Six UV tubes, 16 mm thick and 44 mm apart, light a gel 31 mm above their axes at 302 nm. Half their light goes down. This part returns it, fills the darker strips between tubes and carries the tubes.

Measure from the drawer's centre line and the tubes' axes. Twelve snap-in lamp sockets, two per tube, sit 149.6 mm either side of centre. Each is 18 mm wide along the row, holds its tube 16 mm above its seat, and has a foot of 7 x 12 mm, the 12 along the row. Four M4 posts end 16.9 mm below the axes, 100 mm either side of centre, under the first and last tubes.

Starters leave 311 mm along the tubes, and the tray's walls leave 283 mm across them. Tubes and sockets weigh about 0.23 kg, and tubes are twisted in and out by hand. A cut-out limits the drawer to 55 °C. 1,500 a year.

A flat pan would throw the light between two tubes off at a low angle. Here, inverted-V ridges stand between the tubes, with 20 degree slopes. Light that reaches a slope's middle comes down at about 50 degrees from vertical and leaves upwards at 50 - 2 x 20 = 10 degrees, through the gap between the tubes. There are five ridges, and a single slope closes each end of the row.

Bare aluminium reflects UV well, so the sheet stays bright, without paint. 5052-H32 takes the many bends. It is laser cut and bent from 0.91 mm sheet, which puts the sockets' seat 16 mm below the axes when the pan rests on its posts.

Each tube has a 22 mm flat under it, wide enough for the 18 mm sockets. The ridges take the other 22 mm of the pitch and rise 11 x tan 20 = 4 mm; they also stiffen the thin sheet along the tubes. The pan measures 310 x 264 mm. Openings of 7.2 x 12.2 mm take the sockets' feet, and four 4.5 mm holes the screws.

CAD program (build123d, mm):

```python
"""Reflector. Flats under the tubes, inverted-V ridges between them, and a wing at each end.

Drawn at its place in the product: x = 0 is the drawer's centre line, and the tubes' axes run along x
at z = 178.91, the first at y = 25 and the last at y = 245.
"""

import math
from build123d import *

CUT = Mode.SUBTRACT
T = 1.21
BRIGHT = 0.91
TRAY_LOW = 132
LENS_Y = 135
PAN_Z, PAN_W, TUBES, TUBE_PITCH, PAN_FLAT, RIDGE = TRAY_LOW + 30, 155, 6, 44, 22, 20  # lamps and reflector
TUBE_Y = [LENS_Y + (k - (TUBES - 1) / 2) * TUBE_PITCH for k in range(TUBES)]
PEG = (7, 12)


def box(x0, x1, y0, y1, r=0):
    return [(x0, y0, r), (x1, y0, r), (x1, y1, r), (x0, y1, r)]


def outline(points, grow=0):
    """A face through corners (x, y, radius); a point without a radius is the middle of an arc."""
    if sum(p[0] * q[1] - p[1] * q[0] for p, q in zip(points, points[1:] + points[:1])) < 0:
        points = points[:1] + points[:0:-1]
    ring = points + points[:1]
    wire = Wire([Edge.make_line(p[:2], q[:2]) if len(q) == 3 else Edge.make_three_point_arc(p[:2], q, ring[k + 2][:2])
                 for k, (p, q) in enumerate(zip(ring, ring[1:])) if len(p) == 3])
    face = Face(wire.offset_2d(grow, Kind.INTERSECTION) if grow else wire)
    for x, y, r in (p for p in points if len(p) == 3 and p[2]):
        face = face.fillet_2d(r + grow, [face.vertices().sort_by_distance((x, y, 0))[0]])
    return face


def slab(points, z0, z1, plane=Plane.XY, grow=0):
    return Solid.extrude(plane.offset(z0) * outline(points, grow), plane.z_dir * (z1 - z0))


def holes(places, d, long=16):
    return [p * Solid.make_cylinder(d / 2, long, Plane.XY.offset(-long / 2)) for p in places]


def strip(path, z0, z1, plane, t=T):
    """Sheet bent along a path, with the metal on its left, from z0 to z1 across."""
    ways = [(Vector(q) - Vector(p)).normalized() for p, q in zip(path, path[1:])]
    near, far = [], []
    for p, a, b in zip(path, ways[:1] + ways, ways + ways[-1:]):
        turn, out = a.cross(b).Z, Vector(p) + Vector(0, 0, 1).cross(a + b) * t / (1 + a.dot(b))
        near.append((*p, 0 if a is b else 2 * t if turn > 0 else t))
        far.append((out.X, out.Y, 0 if a is b else t if turn > 0 else 2 * t))
    return slab(near + far[::-1], z0, z1, plane)


def sheet(parts, *cuts):
    """One blank: its panels and flanges, less the openings and holes."""
    with BuildPart() as part:
        add(parts)
        for cut in cuts:
            add(cut, mode=CUT)
    return part.part


def clear(*names, d=4.5):
    return holes([p for name in names for p in PLACES[name]], d, 14)


def peg_holes(*names):
    return [p * slab(box(-PEG[0] / 2 - 0.1, PEG[0] / 2 + 0.1, -PEG[1] / 2 - 0.1, PEG[1] / 2 + 0.1), -3, 1) for name in names for p in PLACES[name]]


P = PLACES = {name: [Pos()] for name in ("Plinth", "Socket panel", "Deck", "Front plate", "Right wall", "Left wall", "Roof", "Back plate", "Slider guide", "Mast", "Camera arm",
                                         "Camera channel", "Door plate", "Tray", "Drawer plate", "Cover", "Reflector", "UV glass", "Glass frame", "Glass pad", "Glass joint",
                                         "Sill rail", "Jamb plate", "Stay", "Stay bracket", "Front bead", "Rear bead", "Floor bead")}

half, rise = PAN_FLAT / 2, (TUBE_PITCH - PAN_FLAT) / 2 * math.tan(math.radians(RIDGE))
path = [p for y in TUBE_Y for p in ((y - half, PAN_Z), (y + half, PAN_Z), (y + TUBE_PITCH / 2, PAN_Z + rise))]

result = sheet(strip([(TUBE_Y[0] - TUBE_PITCH / 2, PAN_Z + rise)] + path, -PAN_W, PAN_W, Plane.YZ, BRIGHT), peg_holes("Lamp holder"), clear("Reflector screw"))
```
